Background: a servo pans a camera mount through a brass pinion. This gear sits under the panning yoke and turns it. Datum: the gear's underside, on the pan axis.

- The pinion has 24 teeth of module 0.8, 20°, shifted -0.3, on 38.4 mm centres. Its teeth reach 8.75 mm above the datum. The ratio is 3:1.
- A 19 mm shaft passes through. The weld that holds it may leave up to 1 mm of root at the yoke's floor.
- The floor lies 9.525 mm above the datum. M3 screws come down through it at (±13.5, ±13.5), and a 3 mm pin at (-22, 0) reaches 7.5 mm below it.
- The underside runs on a washer 30 mm across.
- At stall the pinion gives 1.29 N·m and the yoke gets 3.7 N·m.
- No oil; dry, dusty air. 100 a year.

Without oil, acetal on brass is a good pair, provided the teeth are strong enough. Stall puts 1.29 N·m / 9.6 mm = 134 N on one tooth. Over 8.75 mm of mesh, with a form factor of 0.46, that is 42 MPa, against a yield near 65. The 72 teeth are shifted +0.3, which thickens their roots and matches the pinion.

The blank is turned from rod and the teeth are hobbed on its bore, so they run true. The bore, 19.1 mm, centres the gear on the shaft. A 1 mm chamfer at its upper end clears the weld's root.

Four tapped holes only pull the gear up to the floor. The pin takes the torque: 3.7 N·m / 22 mm = 168 N, or 7.5 MPa on the wall of its hole.

The part in build123d (millimetres):

```python
"""Pan gear. z = 0 runs on the thrust washer; the upper face lies against the yoke's floor."""

from math import acos, cos, pi, radians, sin, tan
from build123d import *

INCH = 25.4
M3 = 3
EDGE = 0.3  # edge break and lead-in of turned pieces
MODULE, PRESSURE_ANGLE = 0.8, 20
PAN_FACE = INCH * 3 / 8
BACKLASH = 0.06  # taken off each gear's teeth
PAN_TEETH = 72
PAN_SHIFT = 0.3  # plus on the acetal gear, minus on its pinion: 42 MPa in the gear's teeth at stall, 14 at rated torque
PAN_BOLTS = 27  # square
PAN_GEAR_BORE, WELD_RELIEF = 19.1, 1  # the bore centres the gear on the tube; its chamfer clears the weld's root
PIN_D = 3
PIN_AT = Pos(-22, 0, 0)  # it clocks the pan gear and takes its torque, 170 N at stall


def square(side):
    """The four places of a square screw pattern."""
    return GridLocations(side, side, 2, 2)


def tip_diameter(teeth, shift=0):
    return MODULE * (teeth + 2 + 2 * shift)


def gear_outline(teeth, shift=0):
    """Involute spur teeth, the first one on +X."""
    pressure = radians(PRESSURE_ANGLE)
    pitch = MODULE * teeth / 2
    base, tip = pitch * cos(pressure), tip_diameter(teeth, shift) / 2
    root = tip - 2.25 * MODULE
    thickness = MODULE * (pi / 2 + 2 * shift * tan(pressure)) - BACKLASH

    def flank(r, side):
        roll = acos(min(base / r, 1))
        angle = thickness / (2 * pitch) + tan(pressure) - pressure - tan(roll) + roll
        return r * cos(angle), side * r * sin(angle)

    start = max(base, root - 0.1)
    radii = [start + (tip - start) * (k / 4) ** 1.5 for k in range(5)]
    with BuildSketch() as tooth:
        with BuildLine():
            for side in (-1, 1):
                Spline([flank(r, side) for r in radii])
            ThreePointArc(flank(tip, -1), (tip, 0), flank(tip, 1))
            Polyline(flank(start, -1), flank(root - MODULE, -1), flank(root - MODULE, 1), flank(start, 1))
        make_face()
    with BuildSketch() as outline:
        Circle(root)
        with PolarLocations(0, teeth):
            add(tooth.sketch)
    return outline.sketch


with BuildPart() as gear:
    extrude(gear_outline(PAN_TEETH, PAN_SHIFT), amount=PAN_FACE)
    with Locations((0, 0, PAN_FACE)):
        CounterSinkHole(PAN_GEAR_BORE / 2, PAN_GEAR_BORE / 2 + WELD_RELIEF, counter_sink_angle=90)
    with Locations(-Plane.XY):
        CounterSinkHole(PAN_GEAR_BORE / 2, PAN_GEAR_BORE / 2 + EDGE, counter_sink_angle=90)
    with square(PAN_BOLTS):
        Hole(M3 / 2)
    with Locations(PIN_AT):
        Hole(PIN_D / 2)

result = gear.part
```
